- When the latch of a bench centrifuge lets go, this spring must raise the lid unaided, and still push at 100° open.
- Datum: hinge axis with the lid shut; x runs right from the lid's middle; forward is away from the hinge, over the bowl.
- Lid: 0.53 N, centre of mass 64.5 mm forward. Its 4.4 mm arbor lies on the axis; the space along it is x 5.0 to 14.2 mm.
- The lid's rear wall, 4.3 to 6.3 mm forward, has two slots open at the bottom: at x 5.75 mm with its roof 3.2 mm above the axis, and at x 13.6 mm with its roof 3 mm below.
- Fixed housing deck: 5 mm below the axis, reaching 7.5 mm forward.
- Spills can reach the hinge; 5 to 40 °C.
- 10,000 a year.

Shut, the lid's weight needs 0.53 × 64.5 = 34 N mm. A torsion spring on the arbor gives that within the 9.2 mm of length. It is coiled from 0.8 mm stainless spring wire, because spills reach it.

With 9.46 turns on a 5.6 mm mean diameter, the rate is 190,000 × 0.8⁴ / (64 × 5.6 × 9.46) = 23 N mm per radian. It is coiled 135° short of its shut position, so it gives 23 × 2.36 = 54 N mm there. At 100° open, 35° of winding remains and gives 14 N mm. The highest stress is 1.12 × 32 × 54 / (π × 0.8³) = 1,200 MPa, about two thirds of the usual strength of such wire.

Winding narrows the coil. Even shut, its 4.8 mm bore clears the arbor by 0.2 mm all round. The body is 8.8 mm long.

The 6.5 mm leg just passes through the lid's wall and pushes up on the slot's roof. The 7.4 mm leg slopes down 15°, so its tip rests on the deck. The coil is left-handed, so shutting tightens it.

CAD program (CadQuery, mm):

```python
"""Lid spring, drawn wound, as it sits with the lid shut.

Free, it has 135 degrees less: 9.08 turns on a 5.83 mm mean diameter.
Here z is the hinge axis and runs right, from 5.65 mm right of the lid's middle; x points up, y forward.
"""

import math
import cadquery as cq

COIL_WIRE = 0.8
COIL_R = 2.8
COIL_PITCH = 0.85
COIL_TURNS = 9
COIL_LEGS = (6.5, 7.4)
COIL_SPLAY = 15
COIL_SWEEP = 360 * COIL_TURNS + 180 - COIL_SPLAY


def coil():
    """The centre line of the lid's spring: upper leg, coils, lower leg."""
    turns = cq.Wire.makeHelix(COIL_PITCH, COIL_PITCH * COIL_SWEEP / 360, COIL_R, lefthand=True).Edges()[0]
    start, end = turns.startPoint(), turns.endPoint()
    splay = math.radians(COIL_SPLAY)
    upper = cq.Vector(0, COIL_LEGS[0], 0)
    lower = cq.Vector(-math.sin(splay), math.cos(splay), 0) * COIL_LEGS[1]
    return cq.Wire.assembleEdges(
        [cq.Edge.makeLine(start + upper, start), turns, cq.Edge.makeLine(end, end + lower)]
    )


def make_lid_spring():
    return (
        cq.Workplane("XZ", origin=(COIL_R, COIL_LEGS[0], 0))
        .circle(COIL_WIRE / 2)
        .sweep(coil(), transition="transformed")
    )


result = make_lid_spring()
```
